Behind one stretch of outer wall, a battery room needs a smooth inner face that also holds the wall's insulation.

Datum: the left post's edge at the bay, seen from outside, and the floor's top.

- The bay is 1534 mm wide, between two steel posts, each 100 mm wide and flush on the room side.
- The ceiling lies 2525 mm above the floor.
- A rock wool slab, 50 mm thick and 15 kg, fills the bay and has no other support.
- A ventilation sleeve, 300 x 300 mm, passes through, centred 1240 mm to the right and 485 mm up. Its flange, 380 x 380 mm, lies on the room side of the face.
- Two leads, up to 8 mm thick, pass 54 mm to the right, at 1185 and 2085 mm up.
- A light cable tray, 70 mm wide, is welded to the face 2470 mm up.
- Dry indoor air, painted with the room. 200 a year.

This face carries little more than a 15 kg slab and a light cable tray, so 1 mm DC01 sheet is enough. At 1634 mm it is wider than the usual 1500 mm stock, so two strips are butt welded and the seam is dressed flush. The blank is then laser cut flat, with every opening made in the same pass, and needs no bends because the posts and the glued slab support it.

I make it 1634 mm wide: the bay plus 50 mm on each post. That gives a broad seat for stitch welds and leaves half of each post free for whatever adjoins. At 2515 mm high it stands on the floor and ends 10 mm under the ceiling.

The sleeve's window is 310 mm square. A window of 301 mm would leave 0.5 mm a side when the sleeve is centred. That is too little: the outer wall's opening places the sleeve, and welded work strays by 2 to 3 mm. The 310 mm window leaves 5 mm a side, and the sleeve's flange still laps the sheet by 35 mm. The leads get 12 mm holes. Their bare edges can cut a sheath, so each hole gets a rubber grommet with an 8 mm bore, pushed in from the room after painting and before its lead is drawn in. The slab's glue stays 20 mm clear of these holes, so that the wool gives way to the grommets' rear rims. The slab is glued to the back before the sheet goes in, so sheet and wool are handled as one piece.

CAD program (build123d, mm):

```python
"""Front liner, seen from outside. The origin is the sheet's lower left corner, 50 mm left of the brief's datum; y runs from the slab's side to the room."""

from build123d import *

def span(ends):
    return ends[1] - ends[0]


BASE_Z, TOP_Z = (30, 230), (2730, 2870)  # bottom and top rails
WALL_Z = (BASE_Z[1], TOP_Z[0])
POST_W = 100
FRONT_POSTS = (3680, 6160, 7260, 8894)
FLOOR = 215
LINER_T = 1
SHORT_WALL_X = (FRONT_POSTS[2] + POST_W, FRONT_POSTS[3])
DAMPER_W = 300
DAMPER_GAP = 5  # on each side of the sleeve, which the outer wall's opening places
INTAKE_SPOT = (8600, 700)  # the sleeve's middle, along the wall and over the ground
STATION_X = 7414
STATION_Z = (1400, 2300)
STATION_HOLE = 12  # takes a rubber grommet with an 8 bore
CUT = Mode.SUBTRACT


def front(y):
    """The plane at y for sketches in (x, z); it looks toward -y."""
    return Plane.XZ.offset(-y)


def drill(plane, spots, d, depth=None):
    with Locations(*[plane * Pos(*spot) for spot in spots]):
        Hole(d / 2, depth)


def windows(plane, spots, w, h, r, depth):
    with BuildSketch() as outline:
        with Locations(*spots):
            RectangleRounded(w, h, r) if r else Rectangle(w, h)
    extrude(plane * outline.sketch, depth, both=True, mode=CUT)


t = LINER_T
low = FLOOR
lap = POST_W / 2

with BuildPart() as layer:
    Box(span(SHORT_WALL_X) + 2 * lap, t, WALL_Z[1] - low, align=Align.MIN)
    windows(front(0), [(INTAKE_SPOT[0] - SHORT_WALL_X[0] + lap, INTAKE_SPOT[1] - low)], DAMPER_W + 2 * DAMPER_GAP, DAMPER_W + 2 * DAMPER_GAP, 0, t)
    drill(front(0), [(STATION_X - SHORT_WALL_X[0] + lap, z - low) for z in STATION_Z], STATION_HOLE)

result = layer.part
```
